- Long-reach pinion between a servo motor and the elbow reducer of a robot.
- Datum: the motor's mounting face, measured along its shaft.
- Motor shaft: 32 mm diameter, ending at 58 mm, with a 10 mm wide key from 9 to 54 mm.
- Wheel: 106 teeth, module 2, 20° pressure angle, from 132 to 148 mm, its axis 126 mm away.
- Needle bearing: bore 45 mm, from 93 to 113 mm. The part is put in through it, with the motor.
- Between motor and bearing the housing is bored 56 mm. A bought ground sleeve, 46 × 52 × 40 mm, is at hand to reinforce the shaft end.
- Torque 62 N m at peak, both ways, at up to 3,370 rpm, in oil.
- Yearly need: 300.

The wheel starts 74 mm beyond the end of the motor shaft, so the teeth need their own support. A 45 mm journal runs in the needle bearing just behind them. Twenty teeth of module 2 give a 44 mm tip diameter, which passes the bearing's bore. Between teeth and journal a 34 mm neck, 17 mm long, lets the hob run out.

At peak the teeth carry 62 / 0.020 = 3,100 N, roughly 300 MPa at the root. That calls for a hardened case, so I use 16MnCr5, with hub and journal ground after hardening. The needles run straight on the journal, so it is ground to 45 h6, 44.984 to 45.000 mm; the program draws the middle, 44.992 mm. A seat for a pressed-on ring, 45.012 mm, would be 0.012 mm too large.

The bore is blind, 53 mm deep, and cannot be broached. The key therefore gets a 10 mm slot milled through the hub wall, open at the end. The hub is ground to 46.04 mm, so the sleeve shrinks on and ties the slotted wall together again.

CAD program (build123d, mm):

```python
"""The elbow's pinion (A3). z = 0 is its open end, 8 mm from the motor's mounting face; z runs along the shaft to the teeth."""

import math
from typing import NamedTuple
from build123d import *

X, Y, Z = Vector(1, 0, 0), Vector(0, 1, 0), Vector(0, 0, 1)
FOREARM = 1100
HAND = 230  # wrist centre to tool face
STOCK = 4  # left on cast faces that are machined
LEAD = 0.8  # lead-in chamfer of bores and shaft ends
PRESS, PLAY = 0.012, 0.04  # on a shaft's diameter
SLIDE = 0.02
SHRINK = 0.04
NEEDLE_FIT = 0.008  # off a 45 mm journal on which needles run: the middle of h6
PILOT_PLAY = 0.2  # of a large spigot in its milled seat; the screws carry the load
BACKLASH = 0.15  # off each gear's teeth
CLEAR = {3: 3.4, 4: 4.5, 5: 5.5, 6: 6.6, 8: 9, 10: 11, 12: 13.5, 16: 17.5, 20: 22, 24: 26}
SINK = {5: 10, 6: 11, 8: 15, 10: 18, 12: 20, 16: 26, 24: 58}  # counterbores and spot faces; that of M24 takes a 36 mm socket (DIN 974-2)
A1_Z = 205  # the A1 carrier's face
A1_MOTOR_Z, A1_TUBE, A1_TUBE_TOP = 404, (100, 90), 680  # the tube's height gives the cables their length to twist in
CRADLE_Y = -500
CAN_Y, TRUNNION = -300, (-465, 637)
CAN_SIDE = 150  # faces at the trunnion bushes
PIN_D = 40
PIN_SEAT = 50
PIN_FLANGE = (88, 12)
BUSH = (40, 44, 20)
ROD_D = 40
ROD_THREAD = 24
ROD_REACH = 790
ROD_TAIL = 28
ROD_TIP = 48
EYE_W = 40
EYE_SHANK = 100
PISTON_D, PISTON_T, PILOT_STEP = 250, 20, 8  # each spring has a step of its own as its pilot, on the piston and on the can's floor
SPRINGS = [(250, 24, 9), (190, 19, 12), (144, 16, 14)]  # outside, wire, coils; 75 N/mm together
A3_Y = -215
A3_MOTOR_Y = 70
ARM_BACK = -190
ARM_NOSE = 558
NOSE_D = 264
NOSE_PILOT = 200
ARM_BELT_X = (-73, -101)
BULKHEAD_X = -58
PINION_NECK = (34, 17)  # the hob's run-out between the A3 pinion's teeth and its bearing
A4_X, A5_Y, A6_X = -486, 122, 205  # the carriers' faces
ADAPTER_FLANGE, ADAPTER_WALL, ADAPTER_ROOM = 22, 18, 160
THROAT_X = -196
FAR_CHEEK_Y = 160
BELT_FLOOR_Y = -112
WRIST_BELT_Y = (-162, -134)  # A5 and A6 belts
SWING_BACK = -97
JOURNAL_FLANGE = (122, 7)
JOURNAL_PILOT = 90
JOURNAL_BORE = 66
PLUG_D, PLUG_FLANGE = 90, (146, 10)
FLANGE_D = 200
FLANGE_PILOT = 100
SHAFTS = {"A4": (45, 36), "A5": (30, 20), "A6": (15, 0)}  # nested: outside, bore
KEYS = {45: (8, 5, 2.5), 30: (8, 5, 2.5), 15: (5, 5, 3), 22: (6, 6, 3.5), 32: (10, 8, 5)}  # DIN 6885: width, height, depth; the hollow 45 takes the key of the 30
KEY_END = 4
B6002 = (15, 32, 9)
B6206 = (30, 62, 16)
B6306 = (30, 72, 19)
B6008 = (40, 68, 15)
B61916 = (80, 110, 16)
HK1516, HK3016, HK4520 = (15, 21, 16), (30, 37, 16), (45, 52, 20)
COLLAR = 36  # between the two bearings of a short shaft, and the spacer under its pulley
TIP_CAP = (58, 10)
A4_SEAL = (62, 8)
BEVEL_BACK = 50
PULLEY_W = 26
SPAN = {"motor": 144, "A5": 332, "A6": 252}
ROLLER_POST = (22, 28)
RAIL_L = 1300
JAW_D = 25
JAW_L = RAIL_L + 96
JAW_TUBE, JAW_TUBE_L, JOURNAL_PLUG = (50, 4), RAIL_L - 40, 25


class Reducer(NamedTuple):
    """A cycloidal reducer. z runs from the carrier's face to the input end."""
    flange: float
    body: float
    length: float
    seat: float  # the back of the case's flange
    case_circle: float
    case_screws: int
    hub: float
    hub_circle: float
    screw: int
    bore: float
    pins: int
    sun: float = 0  # pitch radii of the spur stage; a single-stage reducer has none
    planet: float = 0


class Motor(NamedTuple):
    """A servo motor. Its flange lies on z = 0, its shaft points down."""
    side: float
    length: float
    pilot: float
    screws: float
    screw: int
    flange: float
    shaft: float
    shaft_l: float
    sealed: bool = False  # its shaft reaches into oil


class Stage(NamedTuple):
    """The spur stage between an offset motor and its reducer"""
    module: float
    pinion: int
    wheel: int
    width: float
    room: float  # beside the wheel

    @property
    def offset(self):
        return self.module * (self.pinion + self.wheel) / 2


A3_GEAR = Reducer(350, 300, 135, 65, 325, 16, 250, 176, 12, HK3016[1], 40, 36, 40)  # solid: its bore only takes the input gear's pilot bearing
WRIST_GEAR = Reducer(215, 170, 75, 30, 192, 12, 140, 120, 8, 58, 120)
A1_STAGE, A3_STAGE = Stage(2.5, 24, 112, 22, 8), Stage(2, 20, 106, 16, 4)
SPIGOT = 4
LARGE_MOTOR = Motor(180, 285, 130, 152, 12, 16, 32, 58, sealed=True)
SMALL_MOTOR = Motor(130, 205, 95, 102, 8, 12, 22, 45)


def polar(r, angle):
    return r * math.cos(math.radians(angle)), r * math.sin(math.radians(angle))


def face(at, out):
    """The plane of a face that looks along out."""
    return Plane(at, x_dir=Z if abs(Vector(out).X) > 0.999 else X - Vector(out) * Vector(out).X, z_dir=out)


def rod(d, a, b, end_d=None, mode=Mode.ADD):
    """A round feature from point a to point b; with end_d it tapers."""
    way = Vector(b) - Vector(a)
    on, length = face(a, way.normalized()), way.length
    add(Solid.make_cone(d / 2, end_d / 2, length, on) if end_d else Solid.make_cylinder(d / 2, length, on), mode=mode)


def disc(d, z0, z1, mode=Mode.ADD):
    rod(d, (0, 0, z0), (0, 0, z1), mode=mode)


def outline(points, on=Plane.XY):
    """A sketch through (x, y) or (x, y, corner radius)."""
    with BuildSketch(on) as sketch:
        with BuildLine():
            Polyline([p[:2] for p in points], close=True)
        make_face()
        for x, y, r in (p for p in points if len(p) == 3):
            fillet(sketch.vertices().sort_by_distance((x, y, 0))[0], r)
    return sketch.sketch


def spin(profile, on=Plane.XY, mode=Mode.ADD):
    """Revolves (radius, height) points about a plane's normal."""
    return revolve(outline(profile, Plane(on.origin, on.x_dir, -on.y_dir)), Axis(on.origin, on.z_dir), mode=mode)


def stepped(outside, inside=(), edge=LEAD):
    """The profile of a turned piece from z = 0 up. Each step is (diameter, z at its end); outer corners are chamfered."""
    def side(steps):
        return [(d / 2, z) for (d, end), start in zip(steps, [0, *(z for _, z in steps)]) for z in (start, end)]
    points, profile = side(outside) + side(inside or [(0, outside[-1][1])])[::-1], []
    for before, here, after in zip(points[-1:] + points, points, points[1:] + points[:1]):
        come, go = Vector(here) - Vector(before), Vector(after) - Vector(here)
        if here[0] > 0 and come.cross(go).Z > 0 and min(come.length, go.length) > 2 * edge:
            profile += [tuple(Vector(here) - come.normalized() * edge)[:2], tuple(Vector(here) + go.normalized() * edge)[:2]]
        else:
            profile.append(here)
    return profile


def flank(module, teeth, backlash):
    """(radius, angle from the tooth's middle) along a 20 degree involute, from root to tip."""
    pitch_r, pressure = module * teeth / 2, math.radians(20)
    base_r, root_r = pitch_r * math.cos(pressure), pitch_r - 1.25 * module
    def half(r):
        roll = math.acos(min(base_r / r, 1))
        return math.degrees((math.pi * module / 2 - backlash) / (2 * pitch_r) + math.tan(pressure) - pressure - math.tan(roll) + roll)
    start = max(base_r, root_r)
    radii = [root_r] * (root_r < base_r) + [start + (pitch_r + module - start) * k / 4 for k in range(5)]
    return [(r, half(r)) for r in (radii if teeth < 60 else radii[::2])]


def spur_teeth(module, teeth, z0, z1):
    side = flank(module, teeth, BACKLASH)
    tooth = [(r, -a) for r, a in side] + side[::-1]
    extrude(outline([polar(r, a + k * 360 / teeth) for k in range(teeth) for r, a in tooth], Plane.XY.offset(z0)), z1 - z0, dir=Z)


PIN_FACES = [face((TRUNNION[0], 140, TRUNNION[1]), Y), face((TRUNNION[0], CRADLE_Y + PIN_FLANGE[1] + 1, TRUNNION[1]), -Y)]
A3_FLOOR = A3_Y + A3_GEAR.length + A3_STAGE.width + A3_STAGE.room
A6_SEAT = face((A6_X - WRIST_GEAR.seat, 0, 0), X)
WRIST_POT = WRIST_GEAR.length - WRIST_GEAR.seat + 3
TIP_FACE = face((THROAT_X - 2, 0, 0), X)
TIP_BEARING_X = TIP_FACE.origin.X - B6002[2]
A1_TUBE_Z = A1_Z - 25
ADAPTER_L = A4_X + SPIGOT + FOREARM - ARM_NOSE
FLANGE_T = HAND - A6_X + SPIGOT
CROSS_SHAFT_Y = 22  # where a shaft ends in its bevel gear, from the cones' tip
PULLEY_END = {name: PULLEY_W / 2 - y for name, y in zip(("A5", "A6"), WRIST_BELT_Y)}
A3_PINION_L = A3_MOTOR_Y - 8 - A3_FLOOR + A3_STAGE.width + 2
PINION_BORE, PINION_RING = LARGE_MOTOR.shaft + PRESS - SHRINK, (46, 52, 40)  # the ring closes the A3 pinion's slotted hub
SLEEVE_X = ARM_BACK + 8
SLEEVE_L = BULKHEAD_X + 2 + B6008[2] - SLEEVE_X
JOURNAL_L = JOURNAL_FLANGE[1] + SWING_BACK - BELT_FLOOR_Y + B61916[2]
OUTER_BEARING = (*[STOCK - BELT_FLOOR_Y - B6206[2]] * 2, A6_SEAT.origin.X - WRIST_POT - B6206[2], JOURNAL_FLANGE[1] - BELT_FLOOR_Y - B6306[2])  # of each short shaft, from the cones' tip
BEVEL_TOE = 22  # from the cones' tip to a mitre gear's front
SPACERS = {"long_spacer": (B6206[0], COLLAR, PULLEY_END["A5"] - PULLEY_W - OUTER_BEARING[0] - B6206[2]),  # shaft, outside, length
           "short_spacer": (B6206[0], COLLAR, PULLEY_END["A6"] - PULLEY_W - OUTER_BEARING[1] - B6206[2]),
           "tip_spacer": (B6002[0], 20, TIP_BEARING_X + SPAN["A6"] + BEVEL_TOE), "tensioner_post": (10, *ROLLER_POST)}
ROD_SHOULDER = ROD_TAIL + ROD_REACH - EYE_SHANK  # the eye is tightened against it to 500 N m


def trunnion_steps(reach):
    """A flanged pin whose shoulder, at that distance from its flange, locates the can."""
    return [(PIN_FLANGE[0], PIN_FLANGE[1]), (PIN_SEAT - PLAY, PIN_FLANGE[1] + reach - 0.3), (PIN_D - 2 * PLAY, PIN_FLANGE[1] + reach + BUSH[2] - 1)], []


def tube_steps(size, seat, end):
    """A cable tube that is bonded in up to its collar."""
    return [(size[0] - PLAY, seat), (size[0] + 3, end)], [(size[1], end)]


def collared(far_bearing, end):
    """A short shaft whose two bearings are pressed up to a collar."""
    return [(d, z - CROSS_SHAFT_Y) for d, z in ((B6206[0] + PRESS, BEVEL_BACK + B6206[2]), (COLLAR, far_bearing), (B6206[0] + PRESS, end))]


def sleeve_steps(belt_x):
    """A sleeve that is shrunk on a wrist motor's shaft, carries its pulley, and runs in a bearing beyond the belt."""
    return ([(52, belt_x - PULLEY_W / 2 - SLEEVE_X), (SHAFTS["A4"][0] + PRESS, SLEEVE_L - B6008[2]), (B6008[0] + PRESS, SLEEVE_L)],
            [(SMALL_MOTOR.shaft + PRESS - SHRINK, ARM_BACK + SMALL_MOTOR.shaft_l + 1 - SLEEVE_X), (30, SLEEVE_L)])


def needle_seats(bore, length):
    """A hollow shaft's bore, with a seat for a needle bearing at each end."""
    return [(bore + 1, HK1516[2] + 1), (bore, length - HK1516[2] - 1), (bore + 1, length)]


TURNED = {
    "a1_cable_tube": tube_steps(A1_TUBE, A1_MOTOR_Z - A1_TUBE_Z, A1_TUBE_TOP - A1_TUBE_Z),
    "long_trunnion": trunnion_steps(PIN_FACES[0].origin.Y - CAN_Y - CAN_SIDE),
    "short_trunnion": trunnion_steps(CAN_Y - CAN_SIDE - PIN_FACES[1].origin.Y),
    "crank_pin": ([(60, 8), (PIN_D - PLAY, 8 + EYE_W + 2.5 + 56)], [(CLEAR[12], 8 + EYE_W + 2.5 + 56)]),
    "piston_rod": ([(ROD_THREAD, ROD_TAIL + len(SPRINGS) * PILOT_STEP), (ROD_D - 2 * PLAY, ROD_SHOULDER), (ROD_THREAD, ROD_SHOULDER + ROD_TIP)], []),
    "piston": ([(PISTON_D, PISTON_T), *((outside - 2 * wire - 3, PISTON_T + k * PILOT_STEP) for k, (outside, wire, _) in enumerate(SPRINGS, 1))],
               [(SINK[ROD_THREAD], PISTON_T), (ROD_THREAD + 0.5, PISTON_T + len(SPRINGS) * PILOT_STEP)]),
    "wrist_adapter": ([(NOSE_PILOT - PILOT_PLAY, 6), (NOSE_D, 6 + ADAPTER_FLANGE), (WRIST_GEAR.flange, 6 + ADAPTER_L)],
                      [(ADAPTER_ROOM, 6 + ADAPTER_L - SPIGOT - ADAPTER_WALL), (A4_SEAL[0], 6 + ADAPTER_L - SPIGOT - ADAPTER_WALL + A4_SEAL[1]), (54, 6 + ADAPTER_L - SPIGOT), (WRIST_GEAR.hub, 6 + ADAPTER_L)]),
    "tool_flange": ([(FLANGE_D, FLANGE_T)], [(WRIST_GEAR.hub, SPIGOT), (0, FLANGE_T - 8), (FLANGE_PILOT, FLANGE_T)]),
    "swing_journal": ([JOURNAL_FLANGE, (JOURNAL_PILOT - SLIDE, JOURNAL_L - B61916[2] - 0.5), (B61916[0] + PRESS, JOURNAL_L)], [(B6306[1], B6306[2] + 0.5), (JOURNAL_BORE, JOURNAL_L)]),
    "centring_plug": ([PLUG_FLANGE, (PLUG_D - PLAY, PLUG_FLANGE[1] + FAR_CHEEK_Y - A5_Y - 0.5), (WRIST_GEAR.bore - PLAY, PLUG_FLANGE[1] + FAR_CHEEK_Y - A5_Y + 6)], []),
    "a5_cross_shaft": (collared(OUTER_BEARING[0], PULLEY_END["A5"]), []),
    "a6_cross_shaft": (collared(OUTER_BEARING[1], PULLEY_END["A6"]), []),
    "bend_sleeve": (collared(OUTER_BEARING[3], PULLEY_END["A6"]), needle_seats(SHAFTS["A5"][1], PULLEY_END["A6"] - CROSS_SHAFT_Y)),
    "flange_shaft": (collared(OUTER_BEARING[2], A6_X - 16), []),
    "a4_drive_sleeve": sleeve_steps(ARM_BELT_X[0]), "a5_drive_sleeve": sleeve_steps(ARM_BELT_X[1]),
    **{name: ([(outside, length)], [(shaft + 0.5, length)]) for name, (shaft, outside, length) in SPACERS.items()},
    "tip_cap": ([TIP_CAP], [(27, 6), (0, TIP_CAP[1])]),
    "a1_pinion": ([(A1_STAGE.module * (A1_STAGE.pinion + 2), A1_STAGE.width + 4)], [(PINION_BORE, A1_STAGE.width + 4)]),
    "a3_pinion": ([(PINION_RING[0] + SHRINK, 62), (HK4520[0] - NEEDLE_FIT, A3_PINION_L - A3_STAGE.width - PINION_NECK[1]), (PINION_NECK[0], A3_PINION_L - A3_STAGE.width),
                   (A3_STAGE.module * (A3_STAGE.pinion + 2), A3_PINION_L)], [(PINION_BORE, 53), (0, A3_PINION_L)]),
    "jaw_journal": ([(JAW_TUBE[0] - 2 * JAW_TUBE[1] - 0.5, JOURNAL_PLUG), (JAW_TUBE[0], JOURNAL_PLUG + 6), (JAW_D - PLAY, JOURNAL_PLUG + (JAW_L - JAW_TUBE_L) / 2)], []),
}
A3_SLOT_L = LARGE_MOTOR.shaft_l - 8 - KEY_END + 1

with BuildPart() as pinion:
    spur_teeth(A3_STAGE.module, A3_STAGE.pinion, A3_PINION_L - A3_STAGE.width, A3_PINION_L)
    disc(60, 0, A3_PINION_L - A3_STAGE.width)
    spin(stepped(*TURNED["a3_pinion"]), mode=Mode.INTERSECT)
    with BuildSketch(face((10, 0, 0), X)):  # an open slot takes the motor's key
        SlotOverall(2 * A3_SLOT_L, KEYS[LARGE_MOTOR.shaft][0])
    extrude(amount=20, mode=Mode.SUBTRACT)

result = pinion.part
```
